The main circuit board of a wall-climbing robot hangs under a frame arm, where water splashes. It needs a housing that one technician can wire while it is open.

Datum: centre of the housing's face on the arm, z away from the arm, x toward the body (mm).

- Two M4 screws into the arm at (-10,±16). The arm is 70 wide; 45 is free in z.
- Board 108 x 58 x 1.6, with 2.9 mm tapping screws at (±50,±25). Mated plugs stand 6 above it, and their leads bend over them.
- Leads leave toward +x through two slit grommets, 16 wide and 11 deep, made for a 2.4 wall, at y=±11. They must go in with plugs already fitted.
- A lid closes on a 2 mm foam gasket, squeezed to 1.4, with 2.9 mm screws at (±60,±26).
- Two a year.

I print the box in PETG, standing on its floor, so walls and posts rise without moulds. It measures 134 x 66 x 28 mm and stays inside the arm's width.

Floor and walls are 2.4 mm, which the grommets' grooves fit. The inside is 61.2 mm wide and leaves the board 1.6 mm at each long side. Posts hold the board at 9.8 mm, 5.2 above the heads of the M4 screws, which are reached before the board goes in.

Plug tops come to 17.4 mm, so 10.6 mm remains below the rim for leads to bend. The two grommet notches are open at the rim: a lead drops in sideways with its plug on, and the lid's gasket then shuts the slits.

Corner pillars take the lid screws. A 6 mm post on each stands 1.4 mm above the rim, so the lid lands on plastic and the foam cannot be crushed further.

The model, in CadQuery:

```python
"""Control box. Its floor, at z = 0, lies against the nose arm."""

import cadquery as cq

CLEAR = {2.2: 2.5, 3: 3.4, 4: 4.5, 5: 5.5}  # clearance holes
PILOT = 2.3
GASKET_ROOM = 1.4
BOX_SIZE = (134, 66, 28)
BOX_WALL = 2.4
BOX_R = 8
BOX_SCREWS = ((-10, -16), (-10, 16))
BOX_POST = 9.8
LID_SCREWS = (60, 26)
LID_POST = 6
MAIN_BOARD_SCREWS = (50, 25)
BOX_NOTCH_Y = 11
BOX_NOTCH = (16, 11)


def corners(x, y):
    return [(a * x, b * y) for a in (-1, 1) for b in (-1, 1)]


PILOT_DEEP = 10

length, width, height = BOX_SIZE

cavity = (
    cq.Workplane("XY", origin=(0, 0, BOX_WALL))
    .rect(length - 2 * BOX_WALL, width - 2 * BOX_WALL)
    .extrude(height)
    .edges("|Z")
    .fillet(BOX_R - BOX_WALL)
    .cut(
        cq.Workplane("XY")
        .pushPoints(corners(LID_SCREWS[0] + 1, LID_SCREWS[1] + 1))
        .circle(5.5)
        .extrude(2 * height)
    )
)
board_posts = (
    cq.Workplane("XY").pushPoints(corners(*MAIN_BOARD_SCREWS)).circle(3.5).extrude(BOX_POST)
)
board_pilots = (
    cq.Workplane("XY", origin=(0, 0, BOX_POST))
    .pushPoints(corners(*MAIN_BOARD_SCREWS))
    .circle(PILOT / 2)
    .extrude(-(BOX_POST - 1))
)
lid_posts = (  # the lid lands on these
    cq.Workplane("XY", origin=(0, 0, height))
    .pushPoints(corners(*LID_SCREWS))
    .circle(LID_POST / 2)
    .extrude(GASKET_ROOM)
)
lid_pilots = (
    cq.Workplane("XY", origin=(0, 0, height - PILOT_DEEP))
    .pushPoints(corners(*LID_SCREWS))
    .circle(PILOT / 2)
    .extrude(2 * PILOT_DEEP)
)
screw_holes = (
    cq.Workplane("XY").pushPoints(BOX_SCREWS).circle(CLEAR[4] / 2).extrude(height)
)
notches = (  # for the grommets
    cq.Workplane("XY", origin=(0, 0, height))
    .pushPoints([(length / 2, s * BOX_NOTCH_Y) for s in (-1, 1)])
    .rect(3 * BOX_WALL, BOX_NOTCH[0])
    .extrude(-BOX_NOTCH[1])
)

result = (
    cq.Workplane("XY")
    .rect(length, width)
    .extrude(height)
    .edges("|Z")
    .fillet(BOX_R)
    .cut(cavity)
    .union(board_posts)
    .cut(board_pilots)
    .union(lid_posts)
    .cut(lid_pilots)
    .cut(screw_holes)
    .cut(notches)
)
```
